Each pair of rubber track units has twenty of these, so 4,000 are needed a year. The wheel rolls on the belt's inner face and keeps the belt in line. Stations run outboard from the track's middle.

- Belt: flat rubber up to 85. Guide horns, 32 mm tall, have their outer flanks at 32.5 by the rubber and 27 at the tips. The wheel should guide them.
- The axle's centre is 72 mm above the rubber, which yields 1 mm.
- Two 30205 bearings (52 mm outside, cups 13 wide) have their cones' backs at 41 and 78.5.
- A 35 x 52 x 7 seal runs on a sleeve between 28.5 and 41.
- A screwed cap, M54 x 1.5 with 7 mm of thread, closes the outboard end.
- Load: up to 6.5 kN anywhere on the tread, with shocks, in grit.
- Tooling money covers a pattern, but no dies.

At 4,000 a year a foundry pattern pays, and ductile iron takes shocks that would crack grey iron. The wheel is sand cast and then turned on its working faces.

The tread is 146 mm across and runs from 34 to 82. Its turned back passes the horns with 1.5 mm by the rubber and 7 mm at their tips, so it guides them at the foot. The 6 mm web sits at that back, and the dish opens outboard with 1.5 degrees of draft, so the mould needs no core. The rim is 4.5 mm thick at its open edge, and three ribs tie it to the hub.

The 66 mm hub leaves 7 mm of iron round the bearing cups. Both cups press against one 5 mm shoulder, which sets their distance without a spacer or circlip. The outer cup, 52 mm, passes through the M54 thread on its way in.

The model, in CadQuery:

```python
"""Wheel."""

import math
import cadquery as cq

WHEEL_D = 146
BEARING_D = 52
BEARING_T = 16.25
CUP_W = 13
SEAT_D = BEARING_D - 0.025  # N7, as the cups turn
SHOULDER_BORE, SHOULDER_W = 44, 5  # both cups are pressed home against it
LEAD_IN = 0.8
HUB_D, HUB_IN, HUB_OUT = 66, 31, 85
RIM_IN, RIM_OUT, RIM_T, WEB_T = 34, 82, 4.5, 6  # the turned back guides the horns, with 1.5 of play
RIBS, RIB_T, RIB_TOP, RIB_R = 3, 5, 77, 2.2
DRAFT, CAST_R = 1.5, 3
SEAT_IN = 41  # back of the inner cone
SHOULDER_IN = SEAT_IN + BEARING_T
SHOULDER_OUT = SHOULDER_IN + SHOULDER_W
HUB_THREAD = 54
HUB_BORE_Y = SHOULDER_OUT + CUP_W  # where the thread's bore begins


def tan(degrees):
    return math.tan(math.radians(degrees))


def half_section(*points):
    """The half section (radius, z) of a round piece, to revolve about Z."""
    return cq.Workplane("XZ").polyline(points).close()


def wheel_casting():
    """The dished wheel before it is bored."""
    floor = RIM_IN + WEB_T
    rim_foot, hub_foot = WHEEL_D / 2 - RIM_T - (RIM_OUT - floor) * tan(DRAFT), HUB_D / 2 + (HUB_OUT - floor) * tan(DRAFT)
    section = (
        cq.Sketch()
        .polygon([(0, HUB_IN), (HUB_D / 2, HUB_IN), (HUB_D / 2, RIM_IN), (WHEEL_D / 2, RIM_IN), (WHEEL_D / 2, RIM_OUT),
                  (WHEEL_D / 2 - RIM_T, RIM_OUT), (rim_foot, floor), (hub_foot, floor),
                  (HUB_D / 2, HUB_OUT), (0, HUB_OUT), (0, HUB_IN)])
        .vertices(cq.selectors.BoxSelector((hub_foot - 0.1, floor - 0.1, -1), (rim_foot + 0.1, floor + 0.1, 1)))
        .fillet(CAST_R)
        .reset()
    )
    casting = cq.Workplane("XZ").placeSketch(section).revolve(360, (0, 0, 0), (0, 1, 0))

    rib_l, rib_h = (WHEEL_D - HUB_D) / 2 - 1, RIB_TOP - (floor - 1)
    spread = 2 * rib_h * tan(DRAFT)
    rib = (
        cq.Workplane("XY", origin=((HUB_D + WHEEL_D - RIM_T) / 4 - 1, 0, floor - 1))
        .rect(rib_l + spread, RIB_T + spread)
        .workplane(offset=rib_h)
        .rect(rib_l, RIB_T)
        .loft()
    )
    for i in range(RIBS):
        casting = casting.union(rib.rotate((0, 0, 0), (0, 0, 1), i * 360 / RIBS))

    def at_rib_foot(edge):
        """Where a rib's sides meet the hub, the web and the rim."""
        c = edge.Center()
        return (edge.geomType() != "CIRCLE" and floor - 0.1 < c.z < RIB_TOP - 0.1
                and math.hypot(c.x, c.y) < WHEEL_D / 2 - RIM_T)

    return casting.edges().filter(at_rib_foot).fillet(RIB_R)


bore = half_section((0, HUB_IN), (SEAT_D / 2 + LEAD_IN, HUB_IN), (SEAT_D / 2, HUB_IN + LEAD_IN), (SEAT_D / 2, SHOULDER_IN),
                    (SHOULDER_BORE / 2, SHOULDER_IN), (SHOULDER_BORE / 2, SHOULDER_OUT), (SEAT_D / 2, SHOULDER_OUT), (SEAT_D / 2, HUB_BORE_Y),
                    (HUB_THREAD / 2, HUB_BORE_Y), (HUB_THREAD / 2, HUB_OUT), (0, HUB_OUT)).revolve(360, (0, 0, 0), (0, 1, 0))

result = (
    wheel_casting()
    .cut(bore)
    .edges("%CIRCLE")
    .filter(lambda e: e.radius() > WHEEL_D / 2 - 0.1)
    .chamfer(LEAD_IN)
)
```
